- A double gear in the middle of a small track drive. It takes torque from a fast pinion and passes it to the output gear.
- Input: an acetal pinion with 14 teeth, module 0.5, 12.5 mm away. The speed falls by 36/14.
- Output: an acetal gear with 34 teeth, module 0.6, 13.8 mm away and 6 mm wide. The speed falls by 34/12.
- Pressure angle 20° for both. The input pinion's teeth are shifted outward by 0.3 module, the output gear's inward by 0.3.
- Datum: the output gear's inner face. The output gear fills 0 to 6 mm along the axis; the input pinion can be met from 6.3 to 12 mm.
- Runs on a fixed hardened steel pin, 3 mm across, at about 100 rpm, greased.
- Two fixed bosses round the pin, 6 mm across, keep the gear in place along the axis. Their faces lie at -0.2 and 11.3 mm.
- Load: 0.5 N m at the output gear at most, in both directions.
- Yearly need: 60,000.

The ratios and centres fix 36 teeth of module 0.5 beside 12 teeth of module 0.6. The small end decides the material. It passes 0.5 N m / 10.2 mm = 49 N, and its tooth roots see 49 / (6 × 0.6 × 0.25) = 54 MPa. Acetal bears about 32 MPa for long. Zinc yields above 200 MPa, breaks at about 280 MPa and bears about 48 MPa of bending to and fro for 500 million cycles. Each turn bends a tooth one way only, from 0 to 54 MPa, which is 27 MPa either side of a mean of 27. That takes 27/48 + 27/280 = 0.66 of what zinc bears. When the drive reverses, a tooth swings from 54 MPa one way to 54 the other, which is more than 48. But a reversal every 10 seconds makes only 360,000 in 1000 hours. A fatigue line from 0.9 × 280 = 252 MPa at 1000 cycles down to 48 at 500 million gives about 120 MPa for that many, so it lasts.

Die casting makes both toothed ends in one shot, which suits 60,000 a year better than cutting. It asks for 0.6° of draft, so both sets of teeth taper away from the step between them.

The small gear's teeth are shifted outward by 0.3 module, which thickens their roots. The mating centres stay as given because the mates are shifted the other way.

The bore is cast small and tapered, then reamed to 3.1 mm, for 0.1 mm of play on the pin. Zinc runs directly on the greased steel, without a bush. A ring-shaped hollow in the large gear leaves a 2 mm web and saves metal.

The model, in CadQuery:

```python
"""Middle gear. Of zinc, since its pinion passes the track's whole torque on 12 small teeth; it runs between two acetal mates, on a steel pin.

The axis is z, and the datum, the output gear's inner face, lies at z = 73.4."""

import math
import cadquery as cq

WALL = 2
DRAFT = 1
LEAST_DRAFT = 0.6
LEAD_IN = 0.3
GEAR_PIN = (3, 23.8)
GEAR_PLAY = 0.1
MODULE, OUTPUT_MODULE, PRESSURE_ANGLE, BACKLASH, SHIFT = 0.5, 0.6, 20, 0.1, 0.3
MIDDLE_TEETH = 36
SECOND_PINION = 12
OUTPUT_SPAN = (73.4, 79.4)
MIDDLE_SPAN = (80, 84.5)
MIDDLE_HOLLOW = (3.2, 6.7)  # between hub and rim


def polar(r, degrees):
    return (r * math.cos(math.radians(degrees)), r * math.sin(math.radians(degrees)))


def lean(height, degrees=DRAFT):
    return abs(height) * math.tan(math.radians(degrees))


def spin(points):
    """Revolves a section of (radius, height) points about z."""
    return cq.Workplane("XZ").polyline(points).close().revolve(360, (0, 0), (0, 1))


def gear_outline(z, teeth, module, shift=0, less=0):
    """Involute teeth at height z, the first of them on +x; less is taken off all round."""
    pitch, angle = teeth * module / 2, math.radians(PRESSURE_ANGLE)
    base, tip, root = pitch * math.cos(angle), pitch + module * (1 + shift) - less, pitch - module * (1.25 - shift) - less
    involute = lambda a: math.tan(a) - a
    thick = module * (math.pi / 2 + 2 * shift * math.tan(angle)) - BACKLASH / 2 - 2 * less / math.cos(angle)
    half = lambda r: math.degrees(thick / (2 * pitch) + involute(angle) - involute(math.acos(min(base / r, 1))))
    start = max(base, root - 0.05)
    radii = [start + (tip - start) * f for f in (0, 0.1, 0.3, 0.6, 1)]
    step = 360 / teeth
    outline = cq.Workplane("XY", origin=(0, 0, z)).moveTo(*polar(root, -half(start)))
    for i in range(teeth):
        middle = i * step
        right = [polar(r, middle - half(r)) for r in radii]
        left = [polar(r, middle + half(r)) for r in reversed(radii)]
        outline = (
            outline.lineTo(*right[0])
            .spline(right)
            .threePointArc(polar(tip, middle), left[0])
            .spline(left)
            .lineTo(*polar(root, middle + half(start)))
            .threePointArc(polar(root, middle + step / 2), polar(root, middle + step - half(start)))
        )
    return outline.close().val()


def toothed(teeth, module, shift, start, tip):
    """A gear whose teeth are drafted from start to tip."""
    outlines = [gear_outline(z, teeth, module, shift, lean(z - start, LEAST_DRAFT)) for z in (start, tip)]
    return cq.Workplane(obj=cq.Solid.makeLoft(outlines, True))


def core_out(inner, outer, face, floor):
    """A ring-shaped hollow between a wheel's hub and its rim."""
    slope = lean(face - floor)
    return spin([(inner, face), (outer, face), (outer - slope, floor), (inner + slope, floor)])


start, end = MIDDLE_SPAN
bore = (GEAR_PIN[0] + GEAR_PLAY) / 2

wheel = toothed(MIDDLE_TEETH, MODULE, -SHIFT, start, end)
pinion = toothed(SECOND_PINION, OUTPUT_MODULE, SHIFT, start, OUTPUT_SPAN[0])

result = (
    wheel.union(pinion)
    .cut(core_out(*MIDDLE_HOLLOW, end, start + WALL))
    .cut(
        spin(
            [
                (0, OUTPUT_SPAN[0]),
                (bore, OUTPUT_SPAN[0]),
                (bore, end - LEAD_IN),
                (bore + LEAD_IN, end),
                (0, end),
            ]
        )
    )
)
```
